A servo motor drives three planets through this pinion, at 3000 rpm and up to 5.2 N m when the machine jams. It is carried by a steel hub with an 8 mm reamed bore, 10.5 mm deep.

Take the hub's front face as datum. The planets' teeth lie 11.1 to 21.0 mm ahead of it, at a 13.5 mm centre distance. They have 27 teeth of module 0.6 at 20° and are 0.015 mm thinner than standard. The fixed ring has 72 teeth. On its way the pinion passes a rotating plate with a 14 mm hole, and a wall stands 22.5 mm ahead. The hub may run 0.02 mm off centre, and the mesh must not bind.

It lives in grease. The shop cannot grind flanks. 3,000 a year.

Ring and planets leave 72 − 2 × 27 = 18 teeth, 12 mm over the tips, which clears the 14 mm hole by 1 mm all round.

The teeth see the most contacts in the stage, so I use 16MnCr5, hobbed and case-hardened. Each mesh carries 5.2 N m / 5.4 mm / 3 = 320 N. Over 9.9 mm of width, with a form factor near 3, that is about 160 MPa at the root.

The teeth run the whole 21.2 mm from the hub to just past the planets. The shank is thinner than the 9.3 mm root circle, so the hob runs out freely. Flanks stay as hardened; the shank is ground true to them afterwards.

The shank is 8.03 mm and 10 mm long, pressed into the hub without a key. At the loosest fit I expect at least 8 N m. Teeth 0.025 mm thin give 0.04 mm of backlash, or 0.055 mm of radial room against the hub's 0.02 mm.

The part in build123d (millimetres):

```python
"""Sun. z = 0 is the teeth's front end and z points back to the hub, whose front face lies at z = 21.2.

Names that end in _X are stations along the drive, from the motor's mounting face, positive to the rear.
"""

from math import acos, cos, degrees, pi, radians, sin, tan
from build123d import *

EDGE, LEAD_IN = 0.3, 0.5  # broken edges, the shank's end too; and extra radius on the shank's blank, cut away in the last step
PRESS = 0.03


def steps(start, *rows):
    """A stepped shaft or bore from (diameter, end) rows: (diameter, from, to) for each step."""
    return [(d, z0, z1) for (d, z1), z0 in zip(rows, [start] + [z for _, z in rows])]


def polar(radius, angle):
    return radius * cos(radians(angle)), radius * sin(radians(angle))


MODULE = 0.6
PRESSURE_ANGLE = 20
SUN_TEETH = 18
SUN_THINNING = 0.025
PLANET_X = -62.5
SUN_X, HUB_X, SUN_SHANK_D, SUN_SHANK_L = PLANET_X - 0.2, -41.5, 8, 10
SUN_W = HUB_X - SUN_X
SUN_OUTSIDE = steps(0, (MODULE * (SUN_TEETH + 2), SUN_W), (SUN_SHANK_D + PRESS, SUN_W + SUN_SHANK_L))
FROM_BASE = (Align.CENTER, Align.CENTER, Align.MIN)


def contour(rows, edge=EDGE, inside=False):
    """The (diameter, z) corners of a stepped shaft or bore, its outer corners broken."""
    way, corners = (-1 if inside else 1), []
    for k, (d, z0, z1) in enumerate(rows):
        for z, along, next_to in ((z0, 1, k - 1), (z1, -1, k + 1)):
            rise = way * (d - rows[next_to][0]) / 2 if 0 <= next_to < len(rows) else 4 * edge
            size = max(min(edge, round(rise - 0.3, 1)), 0)
            corners += [(d - way * 2 * size, z), (d, z + along * size)][::along] if size else [(d, z)]
    return corners


def half_section(corners):
    """What lies between a contour and the axis."""
    with BuildSketch(Plane.XZ) as sketch:
        with BuildLine():
            Polyline((0, corners[0][1]), *[(d / 2, z) for d, z in corners], (0, corners[-1][1]), close=True)
        make_face()
    return sketch.sketch


def shaft(rows, edge=EDGE):
    return half_section(contour(rows, edge))


def flank(teeth, thinning, low, high, count):
    """(radius, half angle) along an involute tooth from radius low to high."""
    pitch_r = MODULE * teeth / 2
    base_r = pitch_r * cos(radians(PRESSURE_ANGLE))
    involute = lambda r: tan(acos(base_r / r)) - acos(base_r / r)
    low = max(low, base_r)
    radii = [low + (high - low) * (k / (count - 1)) ** 1.3 for k in range(count)]
    return [(r, degrees((pi * MODULE / 2 - thinning) / (2 * pitch_r) + involute(pitch_r) - involute(r))) for r in radii]


def gear(teeth, thinning, internal=False):
    """An involute spur gear with a tooth on +x; internal: the room inside a ring gear, with a gap there."""
    root_r = MODULE * (teeth / 2 - (1 if internal else 1.25))
    tip_r = MODULE * (teeth / 2 + (1.25 if internal else 1))
    side = flank(teeth, -thinning if internal else thinning, root_r, tip_r, 3 if internal else 5)
    with BuildSketch(mode=Mode.PRIVATE) as tooth:
        with BuildLine():
            points = [polar(r, half) for r, half in side]
            ThreePointArc(*points) if internal else Spline(*points)
            Polyline((root_r - MODULE, 0), polar(root_r - MODULE, side[0][1]), points[0])
            mirror(about=Plane.XZ)
            ThreePointArc(points[-1], (tip_r, 0), polar(tip_r, -side[-1][1]))
        make_face()
    with BuildSketch() as sketch:
        Circle(root_r)
        with PolarLocations(0, teeth):
            add(tooth.sketch)
    return sketch.sketch


with BuildPart() as sun:
    extrude(gear(SUN_TEETH, SUN_THINNING), SUN_W, dir=(0, 0, 1))
    with Locations((0, 0, SUN_W)):
        Cylinder(SUN_SHANK_D / 2 + LEAD_IN, SUN_SHANK_L, align=FROM_BASE)
    revolve(shaft(SUN_OUTSIDE), Axis.Z, mode=Mode.INTERSECT)

result = sun.part
```
